- Carriage of a wafer scriber's head.
- Datum: cutter axis and the carriage's top face; the front is where the hand pulls.
- Ball bushing, 15 x 45 mm: axis 16.5 mm left, 11.5 mm down, from 25 mm in front to 20 mm behind.
- A barrel with a 9.97 x 6 mm shank stands on top, on the cutter axis.
- A 5.9 mm post slides through, 13 mm in front.
- A 10 mm dial on the cutter axis rises to 6.5 mm below the top face.
- At the front of the stroke a fixed upright, 15 mm thick, begins 0.5 mm ahead of the bushing. Its flat top is 3.5 mm down, and above the bushing's axis it reaches 11.4 mm from that axis.
- There the head must tip 90 degrees left about the bushing and come to rest on the upright.
- Load: 100 N down, 40 mm in front of the cutter axis.
- Dust, isopropanol. 200 a year.

Bushing and barrel must stay square to each other, so one piece of 6061-T6 holds both, milled and anodised.

A block 20 mm wide and 21 mm high surrounds the bushing, with walls of 2 mm or more. Beside it a 6 mm plate takes the barrel in a 10 mm hole, where 0.03 mm is left for retaining compound. The plate stays 0.5 mm above the dial. The hand's load twists it next to the block: 3 x 4000 / (45 x 36) = 7 MPa. The post has a 6 mm hole.

In front, a tongue passes over the upright with 0.5 mm of air, which leaves it 3 mm thick there. A notch 16.5 mm long takes the 15 mm upright when the head tips. It is cleared to a radius of 11.7 mm round the bushing's axis, against the upright's 11.4 mm. A 4.5 mm long lug, its face 8 mm from that axis, lands on the upright's top at 90 degrees.

A V line runs down the right edge.

The model, in FreeCAD:

```python
"""Slide."""

from math import cos, radians, sin, tan

import FreeCAD as App
import Part
from FreeCAD import Vector

PLATE_T = 4
UNDERLAY_T = 1
FACING_T = 0.5
TABLE_Z = UNDERLAY_T + PLATE_T + FACING_T
UPRIGHT_H = 71
BACK_X, CROWN_X, SLOPE = -26.5, -8, 10
CROWN_R = 7
ROD_X = -16.5
ROD_H = 63
SLIDE_Z = 80
SLIDE_T = 6
SLIDE_RIGHT, SLIDE_REAR, SLIDE_FRONT = 6.5, 20, -45
BLOCK_W, BLOCK_H = 20, 21
BUSHING_D = 15
BUSHING_L = 45
FINGER_X, FINGER_W, NOTCH_X = -22.5, 3.5, -12.5
CROWN_GAP, SWING_R = 0.5, 11.7  # room to pass over the upright and to tip round it
BLOCK_FRONT, BORE_Z = SLIDE_REAR - BUSHING_L, TABLE_Z + ROD_H - SLIDE_Z
NOTCH_L = BLOCK_FRONT - SLIDE_FRONT - FINGER_W
LUG_X, LUG_Y, LUG_L = ROD_X + UPRIGHT_H - ROD_H, BLOCK_FRONT - NOTCH_L / 2, 4.5  # stops the tipped slide on the upright's top
MARK_DEPTH = 0.25
BARREL_SEAT_D = 10
POST_HOLE = 6
POST_R = 13


def zero_line(x, z, length):
    """An upright V line on a face that looks along +x."""
    points = [
        Vector(x + MARK_DEPTH, 0, z),
        Vector(x, MARK_DEPTH, z),
        Vector(x - MARK_DEPTH, 0, z),
        Vector(x, -MARK_DEPTH, z),
    ]
    outline = Part.makePolygon(points + points[:1])
    return Part.Face(outline).extrude(Vector(0, 0, length))


def crown_relief():
    """The upright's head with its gap, in the slide's x and z."""
    x = CROWN_X - CROWN_R / tan(radians(45 + SLOPE / 2))
    z = TABLE_Z - SLIDE_Z + UPRIGHT_H - CROWN_R
    r = CROWN_R + CROWN_GAP

    def on_crown(angle):
        a = radians(angle)
        return Vector(x + r * cos(a), BLOCK_FRONT, z + r * sin(a))

    top, middle, side = Vector(x, BLOCK_FRONT, z + r), on_crown(45 + SLOPE / 2), on_crown(SLOPE)
    crown = Part.Arc(top, middle, side).toShape()
    rest = Part.makePolygon([
        side,
        Vector(side.x, BLOCK_FRONT, -BLOCK_H),
        Vector(BACK_X, BLOCK_FRONT, -BLOCK_H),
        Vector(BACK_X, BLOCK_FRONT, z + r),
        top,
    ])
    outline = Part.Wire([crown] + rest.Edges)
    return Part.Face(outline).extrude(Vector(0, SLIDE_FRONT - BLOCK_FRONT, 0))


def swing_room():
    """The notch in which the slide tips round the front upright, less the lug."""
    room = Part.makeCylinder(SWING_R, NOTCH_L, Vector(ROD_X, BLOCK_FRONT, BORE_Z), Vector(0, -1, 0))
    notch = Part.makeBox(BLOCK_W, NOTCH_L, BLOCK_H, Vector(NOTCH_X - BLOCK_W, BLOCK_FRONT - NOTCH_L, -BLOCK_H))
    lug = Part.makeBox(BLOCK_W, LUG_L, BLOCK_H, Vector(LUG_X, LUG_Y - LUG_L / 2, -BLOCK_H))
    return room.fuse(notch).cut(lug)


slide_l = SLIDE_REAR - SLIDE_FRONT
plate = Part.makeBox(SLIDE_RIGHT - BACK_X, slide_l, SLIDE_T, Vector(BACK_X, SLIDE_FRONT, -SLIDE_T))
block = Part.makeBox(BLOCK_W, BUSHING_L, BLOCK_H, Vector(BACK_X, BLOCK_FRONT, -BLOCK_H))
slide = plate.fuse(block).removeSplitter()

# the tongue passes over the front upright
slide = slide.cut(crown_relief())
slide = slide.cut(Part.makeBox(
    BLOCK_W, BLOCK_FRONT - SLIDE_FRONT, BLOCK_H, Vector(FINGER_X - BLOCK_W, SLIDE_FRONT, -BLOCK_H)
))
slide = slide.cut(swing_room())

slide = slide.cut(Part.makeCylinder(
    BUSHING_D / 2, slide_l + 2, Vector(ROD_X, SLIDE_FRONT - 1, BORE_Z), Vector(0, 1, 0)
))
slide = slide.cut(Part.makeCylinder(BARREL_SEAT_D / 2, BLOCK_H + 2, Vector(0, 0, -BLOCK_H - 1)))
slide = slide.cut(Part.makeCylinder(POST_HOLE / 2, BLOCK_H + 2, Vector(0, -POST_R, -BLOCK_H - 1)))
slide = slide.cut(zero_line(SLIDE_RIGHT, -SLIDE_T, SLIDE_T))

result = slide.removeSplitter()
Part.show(result)
```
